- Sliding surface under the cutter of a thickness planer. Boards, often damp oak, cross it at 7.5 m/min along y.
- Datum: centre of the cast seat that it lies on, z up. The seat is flat over x ±164, y ±148, and widens to x ±184 between y ±110.
- The folding tables at both ends start at y ±157. Their tops lie 1.0 mm above the seat, and boards must pass without catching.
- Clamp strips lie along both sides from x 166.5 to 184, y ±108, with M5 screws at (±177, ±90).
- Feed rollers press the board down with up to about 1,000 N in all.
- Needed: 4,000 a year.

The seat and the tables leave exactly 1 mm of height, so this is a sheet. Damp oak stains plain steel and is stained by it, which decides for stainless 304. The casting supports the sheet from below, so 1,000 N only squeezes it and 1 mm is enough.

The running surface is 333 mm wide and 304 mm long. At both ends a lip is folded down with a 1 mm inside radius, so a board meets a rounded edge and not a cut one. The lips hang 3 mm clear of the seat's ends and leave 5 mm to the tables.

Wings 216 mm long reach out to x ±184 under the clamp strips, with 5.5 mm holes for the screws. The screws therefore stay outside the board's path. The blank is laser cut and folded, which needs no blanking die.

CAD program (CadQuery, mm):

```python
"""Bed plate."""

import cadquery as cq

BED_W = 333
BED_L = 304
BED_T = 1
PLATFORM_X = 184
GUIDE_L = 216
GUIDE_SCREW = (177, 90)
LIP_Z = -3.5

# The sheet, its front and back edges bent down with inside radius BED_T
inside = (
    cq.Workplane("XY", origin=(0, 0, LIP_Z))
    .box(BED_W, BED_L - 2 * BED_T, -LIP_Z, centered=(True, True, False))
    .edges("|X and >Z")
    .fillet(BED_T)
)
bed = (
    cq.Workplane("XY", origin=(0, 0, LIP_Z))
    .box(BED_W, BED_L, BED_T - LIP_Z, centered=(True, True, False))
    .edges("|X and >Z")
    .fillet(2 * BED_T)
    .cut(inside)
)

# The wings under the clamp strips, drawn as one piece across the sheet, with the screw holes
platform = (
    cq.Workplane("XY")
    .box(2 * PLATFORM_X, GUIDE_L, BED_T, centered=(True, True, False))
    .edges("|Z")
    .fillet(2)
    .faces(">Z")
    .workplane(origin=(0, 0, BED_T))
    .rarray(2 * GUIDE_SCREW[0], 2 * GUIDE_SCREW[1], 2, 2)
    .hole(5.5)
)

result = bed.union(platform)
```
